We need 200 a year of this upper side member for a wheeled sprayer's welded frame. It carries the deck, tank cradle and pump cabinet.

Measure y forward from the crease where the deck's level top meets its sloping tail. The member starts at the crease and ends at y 1,600. At the crease it is welded to a 40 square tube that falls to the rear at 18 degrees, and the two top faces must run on without a step. Posts 40 wide support it at y 30, 450, 1,075 and 1,580.

M6 screws come down through the deck at y 78, 240, 410, 620, 830, 1,030, 1,120, 1,235 and 1,440. The deck sheet, 1.5 mm thick, lies directly on the top face. The full tank puts about 400 N on each at y 375 and 1,075; on the left one, a lift bracket at y 30 adds 150 N m of bending. It gets wet.

The falling tube sets the section: if this rail is also 40 square, both can be cut at half the angle, 9 degrees, and the two ends match all round. I use S235 tube with a 2 mm wall, sawn to about 1,600 along the top.

Strength is not the limit. The 400 N at y 375 acts between posts at 30 and 450, so the moment is 400 × 345 × 75 / 420 = 25 N m, or 7 MPa. The bracket's 150 N m has fallen to 133 at the first screw hole, where it gives about 45 MPa.

The nine deck screws need threads in a thin wall that can't be reached from inside. Each gets a 9 mm hole for an M6 rivet nut, with a small countersink that keeps the lip flush, so the sheet lies flat on the rail. The holes are drilled in a jig before welding. The rail is powder coated with the frame, and the nuts are set afterwards.

CAD program (build123d, mm):

```python
"""Upper rail."""

from math import radians, tan
from build123d import *

AHEAD = (0, 1, 0)
UP = (0, 0, 1)
DOWN = (0, 0, -1)
CUT = Mode.SUBTRACT
RIVET_NUTS, RIVET_LIP = {5: (7, 12, 5.5), 6: (9, 14, 6)}, 0.5  # hole, length as set, plain part before the thread
SKIN = 1.5  # thickness of the deck sheet; the crease is on its upper face
DECK_L = 1600
TAIL_ANGLE = 18
TUBE = 40
RAIL_WALL = 2
PLATE_SCREW_Y = (78, 240, 410, 620, 830, 1030, 1120)
CABINET_SCREW_Y = (1235, 1440)


def place(point=(0, 0, 0), z=UP, x=None):
    """A place whose own z points along z."""
    z = Vector(z)
    across = AHEAD if abs(z.X) > 0.9 else Vector(AHEAD if abs(z.Z) > 0.1 else UP).cross(z)
    return Location(Plane(origin=point, z_dir=z, x_dir=x or across))


def nut_holes(d, starts, along, wall):
    """For rivet nuts, countersunk so that their lips lie flush."""
    r = RIVET_NUTS[d][0] / 2
    tool = turned([(0, 0), (r + RIVET_LIP, 0), (r, RIVET_LIP), (r, wall), (0, wall)], Mode.PRIVATE)
    with Locations([place(start, along) for start in starts]):
        add(tool, mode=CUT)


def outline(corners, plane=Plane.XY, r=0):
    with BuildSketch(plane) as sketch:
        Polygon(*corners, align=None)
        if r:
            fillet(sketch.vertices(), r)
    return sketch.sketch


def turned(corners, mode=Mode.ADD):
    """A body of revolution about z, from its corners (radius, z)."""
    return revolve(outline(corners, Plane.XZ), Axis.Z, mode=mode)


def square_tube(size, wall, length, start=(0, 0, 0), along=UP):
    with BuildSketch(Plane(place(start, along))) as sketch:
        RectangleRounded(size, size, 2 * wall)
        RectangleRounded(size - 2 * wall, size - 2 * wall, wall, mode=CUT)
    extrude(sketch.sketch, length)


MITRE = tan(radians(TAIL_ANGLE / 2))
MITRE_Y = (SKIN + TUBE / 2) * MITRE

with BuildPart() as rail:
    square_tube(TUBE, RAIL_WALL, DECK_L + 10, (0, -10, 0), AHEAD)
    split(bisect_by=Plane((0, MITRE_Y, 0), z_dir=(0, 1, MITRE)))
    nut_holes(6, [(0, y, TUBE / 2) for y in PLATE_SCREW_Y + CABINET_SCREW_Y], DOWN, RAIL_WALL)

result = rail.part
```
